This hollow forearm of a training robot (100 a year, indoors) joins elbow to wrist; the datum is the elbow axis x at mid-width, with u forward and z up. The elbow's oil-filled reducer seats at x −52 (pilot Ø120, 16 M6 on Ø134) and its motor at x −2 from the other side (pilot Ø95, four M8 on Ø115); the wrist's 110 × 108 mm gear housing seats at u 269, z 40, with M4 at ±47.5/±35 and Ø5 pins at ±49, and its motors enter through an 87 mm square. Two stop buffers (Ø30, M8 studs) push with 8.1 kN at radius 94, x −71.5, at 63° and 182° from rearward over the top; conduit brackets stand at z 99, u 52 and 222, each on M5 at x −34 and −16; a Ø36 cable bush enters at u 97, z 54, and the elbow motor's cables leave below through a Ø24 sleeve at x 20, u 112; a 128 × 68 mm side cover on four M4 seats at x 56, u 193, z 42; an M5 zeroing gauge at x −86, u 0, z 84.5 finds a notch in the upper arm at z 77.3; and the flange, at u 700, carries 150 N.

The housing has to be a gear case, a motor room and a beam at once, and the shoulder has to lift it. A356 sand-cast round cores gives all three in one light piece. It is then milled from five sides, with both elbow seats on one axis, drilled from a sixth for the upper buffer's stud, whose hole faces rearward and 27° down, and painted.

The front is a box of 110 × 108 mm with walls of nominally 7 mm. The 150 N load stresses it by only about 1 MPa, so casting and stiffness set the wall. The elbow is a round barrel of 94 mm radius, cut back on the motor's side. A covered side window gives access to the wrist motors.

The stop lugs are cast on, with 1.2° of draft. Their peak stress is estimated at 148 MPa, against a yield of 165 MPa in T6. The foundry must therefore deliver that temper, and the lugs need a test. Screw plugs above and below the elbow fill and drain the gear room.

The part in CadQuery (millimetres):

```python
"""Arm housing. Its origin lies on the elbow's axis at mid-width, and u runs along -y. A3 is the elbow's axis, and A4 the wrist's roll about the forearm, in degrees."""

import math
import cadquery as cq

FOREARM_UP = 40
PITCH = {3: 0.5, 4: 0.7, 5: 0.8, 6: 1, 8: 1.25, 10: 1.5, 12: 1.75, 16: 2}
TAP_DRILL = {3: 2.5, 4: 3.3, 5: 4.2, 6: 5, 8: 6.8, 10: 8.5, 12: 10.2, 16: 14}
CLEAR = {3: 3.4, 4: 4.5, 5: 5.5, 6: 6.6, 8: 9, 10: 11, 12: 13.5, 16: 18}
PLUG_M = 8
PLUG_PITCH = 1
LEAD_IN = 0.5
GAUGE = dict(m=5, land=11)  # the zeroing probe pushes its pin up to 5 further out, into a notch of the next link
LUG_DRAFT = 1.2
MOTOR_BACK, MOTOR_THREAD = 50, 13  # from a main reducer's seat to its motor's flange, and the depth of that one's screw holes
ELBOW_MOTOR = dict(pilot=95, pcd=115, m=8)
RV20 = dict(pcd=134, m=6, pilot=120, rear=28)
MOTOR_RECESS = 160
MOTOR_FACE = 140
CABLE_EXIT_D = 36
ARM_LUGS = [dict(radii=(78, 109), angles=angles, top=-83) for angles in ((63, 85), (165, 182))]
A3_BUFFER = dict(r=94, x=-71.5)  # takes 81 J in 20 mm, at 8.1 kN; the loaded forearm brings 55 J, and its weight up to 16 more
ARM_TAB = dict(radii=(78, 89), angles=(81, 99), top=-93)
A3_GAUGE = dict(x=-86, seat=84.5, notch=77.3)
ARM_ROWS = [(-94, -94, 94, 55), (12, -93, 94, 55), (60, -74, 94, 55), (110, -42, 94, 55), (160, -19, 94, 55), (215, -14, 94, 55), (275, -14, 94, 55)]
ARM_ROOM_ROWS = [(40, -62, 87, 48), (75, -52, 87, 48), (110, -33, 87, 48), (160, -12, 87, 48), (215, -7, 87, 48), (252, -7, 87, 48)]
ARM_SWEEP = dict(start=-54, end=46, x=8, r=40)  # the side falls back round the A3 motor, which stands free behind it
A3_SEAT, ARM_FRONT, ARM_MOUTH = -52, 269, 87
SIDE_COVER, SIDE_COVER_AT, SIDE_COVER_X = (128, 68, 3), (-193, 42), 56
ARM_BOSSES, ARM_BOSS_Z, ARM_BOSS_SCREWS = (52, 222), 99, (-34, -16)
ARM_ENTRY, ARM_EXIT, ARM_EXIT_D = (-97, 54), (20, -112), 24  # cable holes
ARM_PLUG, ARM_PLUG_Z = (-24, 0), 86
GEAR_HOUSING_SCREWS = [(x, y) for x in (-47.5, 47.5) for y in (-35, 35)]  # a key reaches them with A4 at 55 either way: wrist, motors and belts come off as one
GEAR_HOUSING_DOWELS = [(-49, 0), (49, 0)]


def section(u, z0, z1, half, n, slope):
    """The outline across the arm at u: z0 to z1 high, half wide to either side. n: 2 an ellipse, 3 full, 6 nearly square. Both halves lean in from x = 0 by slope, the draft."""
    mid, high, edges = (z0 + z1) / 2, (z1 - z0) / 2, []
    lean = min(slope * half, 0.6 * high)
    turns = [k * math.pi / 400 for k in range(401)]
    rise = [abs(math.sin(t)) ** (2 / n) if 0 < k < 400 else 0 for k, t in enumerate(turns)]
    for x in (-half, half):
        fine = [cq.Vector(x * r, -u, mid + (high - lean * r) * math.copysign(abs(math.cos(t)) ** (2 / n), math.cos(t))) for t, r in zip(turns, rise)]
        run = [0]
        for a, b in zip(fine, fine[1:]):
            run.append(run[-1] + (b - a).Length)
        points, i = [fine[0]], 0
        for k in range(1, 12):
            s = run[-1] * k / 12
            while run[i + 1] <= s:
                i += 1
            points.append(fine[i] + (fine[i + 1] - fine[i]) * ((s - run[i]) / (run[i + 1] - run[i])))
        points.append(fine[-1])
        ways = [cq.Vector(way * x, 0, -lean).normalized() * (run[-1] / 12) for way in (1, -1)]
        edges.append(cq.Edge.makeSpline(points, ways, parameters=list(range(13)), scale=False))
    return cq.Wire.assembleEdges(edges)


def rounded(row, depth):
    """Rows that close the end over depth: a barrel which narrows at its tip, for draft."""
    u, z0, z1, half = row
    mid, out = (z0 + z1) / 2, []
    for f in (0.12, 0.2, 0.3, 0.4, 0.5, 0.6, 0.7, 0.8, 0.87, 0.93, 0.97, 0.99, 1):
        out.append((u + depth * (1 - math.sqrt(1 - f * f)), mid + (z0 - mid) * f, mid + (z1 - mid) * f, half * (1 - (1 - f) ** 4 * 1.3)))
    return out


def even(rows):
    """Rows at even steps, on curves that pass through the given ones and never overshoot them: a loft through uneven sections bulges."""
    steps = [math.hypot(b[0] - a[0], max(abs(v - u) for u, v in zip(a[1:], b[1:]))) for a, b in zip(rows, rows[1:])]
    rates = [[(v - u) / h for u, v in zip(a, b)] for a, b, h in zip(rows, rows[1:], steps)]
    slopes = [rates[0], *([2 * p * q / (p + q) if p * q > 0 else 0 for p, q in zip(a, b)] for a, b in zip(rates, rates[1:])), rates[-1]]
    out, count = [], min(max(round(sum(steps) / 15), 20), 40)
    for i in range(count):
        s, k = i * sum(steps) / (count - 1), 0
        while k < len(steps) - 1 and s > steps[k]:
            s, k = s - steps[k], k + 1
        t, h = s / steps[k], steps[k]
        out.append([(1 + 2 * t) * (1 - t) ** 2 * a + t * (1 - t) ** 2 * h * p + t * t * (3 - 2 * t) * b + t * t * (t - 1) * h * q for a, b, p, q in zip(rows[k], rows[k + 1], slopes[k], slopes[k + 1])])
    return out


def body(rows, n, draft):
    """A smooth solid along u through rows (u, z0, z1, half)."""
    rows = even(rows)
    near = [(rows[max(k - 1, 0)], rows[min(k + 1, len(rows) - 1)]) for k in range(len(rows))]
    steep = [min(math.hypot(1, max(abs(b[1] - a[1]), abs(b[2] - a[2])) / (b[0] - a[0])), 4) for a, b in near]
    return cq.Workplane(obj=cq.Solid.makeLoft([section(*r, n, math.tan(math.radians(draft)) * s) for r, s in zip(rows, steep)]))


ACROSS, UP = cq.Plane.named("YZ"), cq.Plane.named("XY")  # they look along +x and +z
FOREARM = cq.Plane((0, 0, FOREARM_UP), (1, 0, 0), (0, -1, 0))
MIDDLE = [(0, 0)]


def polar(r, angle):
    return r * math.cos(math.radians(angle)), r * math.sin(math.radians(angle))


def ring(pcd, n, start=0):
    return [polar(pcd / 2, start + 360 * k / n) for k in range(n)]


def corners(w, h, at=(0, 0)):
    return [(at[0] + x * w / 2, at[1] + y * h / 2) for x in (-1, 1) for y in (-1, 1)]


def turned(plane, profile, at=MIDDLE):
    """A profile of (radius, height) points, revolved about the plane's normal at each place."""
    solid = cq.Workplane("XZ").polyline(profile).close().revolve(360, (0, 0, 0), (0, 1, 0)).val()
    return cq.Workplane(plane).pushPoints(at).eachpoint(lambda loc: solid.moved(loc), True)


def rod(plane, d, z0, z1, at=MIDDLE):
    return cq.Workplane(plane).workplane(offset=z0).pushPoints(at).circle(d / 2).extrude(z1 - z0)


def cone(plane, d0, d1, z0, z1, at=MIDDLE):
    return turned(plane, [(0, z0), (d0 / 2, z0), (d1 / 2, z1), (0, z1)], at)


def seat(plane, d, z0, z1, at=MIDDLE):
    """A fitted bore with a lead-in at its mouth, z0."""
    return turned(plane, [(0, z0), (d / 2 + LEAD_IN, z0), (d / 2, z0 + math.copysign(LEAD_IN, z1 - z0)), (d / 2, z1), (0, z1)], at)


def tapped(plane, m, z0, z1, at=MIDDLE):
    """A blind thread from the face z0 to z1, drilled three pitches deeper."""
    drill, end = TAP_DRILL[m] / 2, z1 + math.copysign(3 * PITCH[m], z1 - z0)
    return turned(plane, [(0, z0), (m / 2, z0), (m / 2, z1), (drill, z1), (drill, end), (0, end)], at)


def slab(plane, w, h, z0, z1, at=(0, 0), r=0, taper=0):
    outline = cq.Sketch().rect(w, h)
    if r:
        outline = outline.vertices().fillet(r)
    return cq.Workplane(plane).workplane(offset=z0).center(*at).placeSketch(outline).extrude(z1 - z0, taper=taper)


def ridge(plane, z, at=(0, 0), long=200, half=70):
    """Cuts machining stock back from a ridge at the parting, x = 0, so that it leaves the sand."""
    return (
        cq.Workplane(cq.Plane(plane.toWorldCoords(at), plane.xDir, plane.yDir * -1))
        .polyline([(0, z), (half, z - half / 40), (half, z + 20), (-half, z + 20), (-half, z - half / 40)])
        .close()
        .extrude(long / 2, both=True)
    )


def cast_lug(s):
    """A cast sector about the elbow's axis, with draft from its root at x = 0 to its top."""
    (inner, outer), (start, end) = s["radii"], s["angles"]
    middle = (start + end) / 2
    outline = (
        cq.Sketch()
        .segment(polar(inner, start), polar(outer, start))
        .arc(polar(outer, start), polar(outer, middle), polar(outer, end))
        .segment(polar(outer, end), polar(inner, end))
        .arc(polar(inner, end), polar(inner, middle), polar(inner, start))
        .assemble()
        .vertices()
        .fillet(3)
    )
    return cq.Workplane("YZ").placeSketch(outline).extrude(-s["top"], taper=LUG_DRAFT).mirror("YZ")


def lug_end(s, end, buffer):
    """The plane that looks out of a lug's first (0) or last (1) end, where its buffer stands."""
    angle, slope = s["angles"][end], math.tan(math.radians(LUG_DRAFT))
    out = cq.Vector(*polar(1, angle + 180 * end - 90), 0)
    at = cq.Vector(*polar(buffer["r"], angle), buffer["x"]) - out * (slope * abs(buffer["x"]))
    return cq.Plane(ACROSS.toWorldCoords(at), normal=ACROSS.toWorldCoords(out - cq.Vector(0, 0, slope)))


def plug_hole(mouth, deep):
    """A spot face and a fine thread for a screw plug."""
    thread, core = PLUG_M / 2, (PLUG_M - PLUG_PITCH) / 2
    return turned(mouth, [(0, 14), (7, 14), (7, 0), (thread, 0), (thread, -10), (core, -10), (core, -deep), (0, -deep)])


A3_BUFFERS = [lug_end(s, end, A3_BUFFER) for end, s in enumerate(ARM_LUGS)]
ARM_DRAINS = ring(152, 4, 22.5)  # from the motor's recess
ARM_PLUGS = [cq.Plane((*ARM_PLUG, side * ARM_PLUG_Z), (1, 0, 0), (0, 0, side)) for side in (-1, 1)]
BOSSES_AT = [(0, -u) for u in ARM_BOSSES]


def arm_body():
    x, start, end, side = ARM_SWEEP["x"], ARM_SWEEP["start"], ARM_SWEEP["end"], ARM_ROWS[0][3]
    swept = (
        cq.Workplane("XY")
        .polyline([(x, end), (2 * side - x, 2 * start - end), (2 * side, 2 * side), (x, 2 * side)])
        .close()
        .extrude(2 * side, both=True)
        .edges(cq.selectors.NearestToPointSelector((x, end, 0)))
        .fillet(ARM_SWEEP["r"])
    )
    bosses = cq.Workplane("XY").workplane(offset=75).pushPoints(BOSSES_AT).ellipse(46, 14).extrude(ARM_BOSS_Z + 5 - 75)
    arm = (
        body(rounded(ARM_ROWS[0], 94) + ARM_ROWS[1:], 5.5, 1.5)
        .cut(swept)
        .union(cone(ACROSS, 154, 150, -30, A3_SEAT - 4))
        .cut(cone(ACROSS, 16, 18, A3_SEAT + 9, A3_SEAT - 6, ARM_DRAINS))
        .union(slab(ACROSS, SIDE_COVER[0] + 6, SIDE_COVER[1] + 6, 40, SIDE_COVER_X + 2, SIDE_COVER_AT, r=10, taper=5))
        .union(bosses)
    )
    for at in BOSSES_AT:
        arm = arm.cut(ridge(UP, ARM_BOSS_Z + 3, at, 40))
    arm = arm.cut(ridge(FOREARM, ARM_FRONT + 3.5))
    for sector in (*ARM_LUGS, ARM_TAB):
        arm = arm.union(cast_lug(sector))
    return arm


back = A3_SEAT + MOTOR_BACK

room = (
    body(ARM_ROOM_ROWS, 6.5, 0)
    .cut(rod(ACROSS, MOTOR_RECESS + 14, -60, 60))
    .union(slab(FOREARM, ARM_MOUTH - 6, ARM_MOUTH - 6, 240, 320, r=20))
    .union(slab(ACROSS, 106, 46, 30, 90, SIDE_COVER_AT, r=12, taper=1.5))
)

# the A3 motor's recess and its gear room
elbow = turned(ACROSS, [(0, -95), (55, -95), (57, A3_SEAT + 27), (44, A3_SEAT + 27), (44, back + 3), (MOTOR_RECESS / 2 - 3, back + 3), (MOTOR_RECESS / 2, back + 6),
                        (MOTOR_RECESS / 2 - 2.5, 95), (0, 95)])

arm = (
    arm_body()
    .cut(max(room.solids().vals(), key=lambda s: s.Volume()))
    .cut(elbow)
    .cut(rod(ACROSS, 156, A3_SEAT, -70))
    .cut(rod(ACROSS, CLEAR[5], A3_SEAT, back + 6, ARM_DRAINS))
    .cut(seat(ACROSS, RV20["pilot"], A3_SEAT, A3_SEAT + RV20["rear"] + 2))
    .cut(tapped(ACROSS, RV20["m"], A3_SEAT, A3_SEAT + 14, ring(RV20["pcd"], 16, 11.25)))
    .cut(rod(ACROSS, MOTOR_FACE, back, back + 6))
    .cut(seat(ACROSS, ELBOW_MOTOR["pilot"], back, A3_SEAT))
    .cut(tapped(ACROSS, ELBOW_MOTOR["m"], back, back - MOTOR_THREAD, ring(ELBOW_MOTOR["pcd"], 4, 45)))
    .cut(slab(FOREARM, 140, 140, ARM_FRONT, ARM_FRONT + 10))
    .cut(slab(FOREARM, ARM_MOUTH, ARM_MOUTH, 248, ARM_FRONT, r=10))
    .cut(tapped(FOREARM, 4, ARM_FRONT, ARM_FRONT - 10, GEAR_HOUSING_SCREWS))
    .cut(rod(FOREARM, 5, ARM_FRONT, ARM_FRONT - 7, GEAR_HOUSING_DOWELS))
    .cut(slab(ACROSS, 150, 90, SIDE_COVER_X, 70, SIDE_COVER_AT))
    .cut(rod(ACROSS, 4, SIDE_COVER_X, 42, corners(SIDE_COVER[0] - 14, SIDE_COVER[1] - 14, SIDE_COVER_AT)))
    .cut(cq.Workplane("XY").workplane(offset=ARM_BOSS_Z).pushPoints(BOSSES_AT).rect(110, 40).extrude(110 - ARM_BOSS_Z))
    .cut(tapped(UP, 5, ARM_BOSS_Z, ARM_BOSS_Z - 7.5, [(x, -u) for x in ARM_BOSS_SCREWS for u in ARM_BOSSES]))
    .cut(rod(UP, GAUGE["land"], A3_GAUGE["seat"], A3_GAUGE["seat"] + 10, [(A3_GAUGE["x"], 0)]))
    .cut(rod(UP, GAUGE["m"], A3_GAUGE["notch"], A3_GAUGE["seat"], [(A3_GAUGE["x"], 0)]))
    .cut(rod(ACROSS, 46, -53, -70, [ARM_ENTRY]))
    .cut(rod(ACROSS, CABLE_EXIT_D, -38, -53, [ARM_ENTRY]))
    .cut(rod(UP, ARM_EXIT_D, -15, -60, [ARM_EXIT]))
)
for face in A3_BUFFERS:
    arm = arm.cut(tapped(face, 8, 0, -11))
for mouth in ARM_PLUGS:  # oil in and out; both holes open behind the reducer's case
    arm = arm.cut(plug_hole(mouth, 41))

result = arm
```
